Background: the brush deck of a floor scrubber is raised by an upright linear actuator. Something has to hold the actuator's upper pin above the chassis.

Datum: floor midway between the drive wheels; x left, y aft, z up.

- Upper pin at x 0, y −160, z 513. It sits in two lugs, together 29 mm wide, which fix to this part and reach 28 mm above the pin.
- Actuator body below the pin: y −220 to −138.
- Chassis plate: top at z 300, free for a foot at y −110.
- A box-tube mast, 50 mm wide, stands ahead with its rear face at y −312; the part may be joined to it.
- Batteries on both sides leave x −55 to 55.
- Load: up to 1,200 N along the actuator, either way.
- Set in place without a large fixture.
- 300 a year.

The actuator hangs between a free spot on the chassis and the mast, so the part becomes an upside-down L: a post at y −110 and an arm forward to the mast at y −312. The arm's underside lies at z 541, where the lugs end.

Supported at both ends, the arm sees 1,200 × 50 × 152/202 = 45 N·m at the pin. A strip 40 mm wide and 8 mm thick has a modulus of 427 mm³, which gives 106 MPa. A 5 mm strip would reach 270 MPa and yield. The 40 mm width leaves room for the lugs' welds and stays clear of the batteries.

It is one laser-cut strip of S235 with one bend of 10 mm inside radius, so the corner has no weld. A tenon under the post drops into a slot in the chassis plate and sets its position for welding. It is then coated with the chassis.

CAD program (build123d, mm):

```python
"""Lift tower."""

import math
from build123d import *

HOOD_Y = -43
STEEL_T = 5
FLOOR_Z = 300  # top of the chassis plate
UNDER_Z = FLOOR_Z - STEEL_T
PAD_T = 8
MAST = (50, 30, 5)
MAST_Y = -327
TOWER_Y = -110
WALL_Y, WALL_T = HOOD_Y, 3  # the bulkhead's front face
TENON_L = 20
TENON_H = 4
TENONS = {  # size in plan, places, and the height at which they begin
    "Wheel cheek": ((STEEL_T, TENON_L), [(0, -245), (0, 250)], UNDER_Z),
    "Chassis rail": ((STEEL_T, TENON_L), [(0, 100), (0, 330)], UNDER_Z),
    **dict.fromkeys(["Pivot lug", "Inner pivot lug"], ((PAD_T, TENON_L), [(0, -188)], UNDER_Z)),
    "Castor gusset": ((STEEL_T, TENON_L), [(0, 100)], 0),
    "Cheek gusset": ((TENON_L, STEEL_T), [(-90, 0)], 0),
    "Front rib": ((TENON_L, STEEL_T), [(-200, 0), (200, 0)], 0),
    "Rear rib": ((TENON_L, STEEL_T), [(-80, 0), (50, 0)], 0),
    "Battery stop": ((TENON_L, STEEL_T), [(0, 0)], -TENON_H),
    "Lift tower": ((TENON_L, PAD_T), [(0, TOWER_Y)], FLOOR_Z - TENON_H),
    "Bulkhead": ((TENON_L, WALL_T), [(x, WALL_Y + WALL_T / 2) for x in (-320, 100, 320)], FLOOR_Z - TENON_H),
}
YOKE_Z = 240
LUG_H = 28
LUG_FLOAT = 30  # in work the deck floats 15 mm each way and the rear blade over 30; an 8 % ramp takes 11 and 25
FLOAT_LUG_H = LUG_FLOAT + 16
DECK_PIN = (0, -160, YOKE_Z + FLOAT_LUG_H)
ACTUATOR_BASE = 105
DECK_STROKE = 75
DECK_LIFT = 45
TOWER_Z = DECK_PIN[2] + ACTUATOR_BASE + DECK_STROKE + DECK_LIFT + 2 + LUG_H


def outline(corners):
    """A face through corners (x, y) or (x, y, radius)."""
    turns = []
    for before, corner, after in zip([corners[-1], *corners], corners, [*corners[1:], corners[0]]):
        p, radius = Vector(*corner[:2]), corner[2] if len(corner) > 2 else 0
        a, b = (Vector(*before[:2]) - p).normalized(), (Vector(*after[:2]) - p).normalized()
        half = math.radians(a.get_angle(b)) / 2
        turns.append([p + a * (radius / math.tan(half)), p + (a + b).normalized() * (radius / math.sin(half) - radius), p + b * (radius / math.tan(half))] if radius else [p])
    edges = []
    for turn, following in zip(turns, [*turns[1:], turns[0]]):
        edges += [Edge.make_three_point_arc(*turn)] if len(turn) > 1 else []
        edges.append(Edge.make_line(turn[-1], following[0]))
    face = Face(Wire(edges))
    return face if face.normal_at().Z > 0 else -face


def rectangle(xs, ys, radius=0):
    return outline([(xs[0], ys[0], radius), (xs[1], ys[0], radius), (xs[1], ys[1], radius), (xs[0], ys[1], radius)])


def folded(path, thickness, radius=0):
    """The section of a bent sheet along its middle line; a corner may give its own inside radius."""
    points = [Vector(*p[:2]) for p in path]
    ways = [(b - a).normalized() for a, b in zip(points, points[1:])]
    skins = {1: [], -1: []}
    for corner, p, a, b in zip(path, points, [ways[0], *ways], [*ways, ways[-1]]):
        mitre, turn = Vector(-a.Y - b.Y, a.X + b.X) * (thickness / 2 / (1 + a.dot(b))), a.cross(b).Z
        for side, skin in skins.items():
            q, inside = p + mitre * side, corner[2] if len(corner) > 2 else radius
            skin.append((q.X, q.Y, 0 if abs(turn) < 1e-9 else inside + thickness * (turn * side < 0)))
    return outline(skins[1] + skins[-1][::-1])


def pad(face, plane, start, end, mode=Mode.ADD):
    """Extrudes a face, drawn in a plane, from start to end along the plane's normal."""
    extrude(plane.offset(start) * face, amount=end - start, dir=plane.z_dir, mode=mode)


def tenon_plans(name, play=0):
    (w, l), places, _ = TENONS[name]
    return [rectangle((x - (w + play) / 2, x + (w + play) / 2), (y - (l + play) / 2, y + (l + play) / 2)) for x, y in places]


def tenons(name):
    for plan in tenon_plans(name):
        pad(plan, Plane.XY, TENONS[name][2], TENONS[name][2] + TENON_H)


top = TOWER_Z + PAD_T / 2
with BuildPart() as tower:
    pad(folded([(MAST_Y + MAST[1] / 2, top), (TOWER_Y, top), (TOWER_Y, FLOOR_Z)], PAD_T, 10), Plane.YZ, -20, 20)
    tenons("Lift tower")

result = tower.part
```
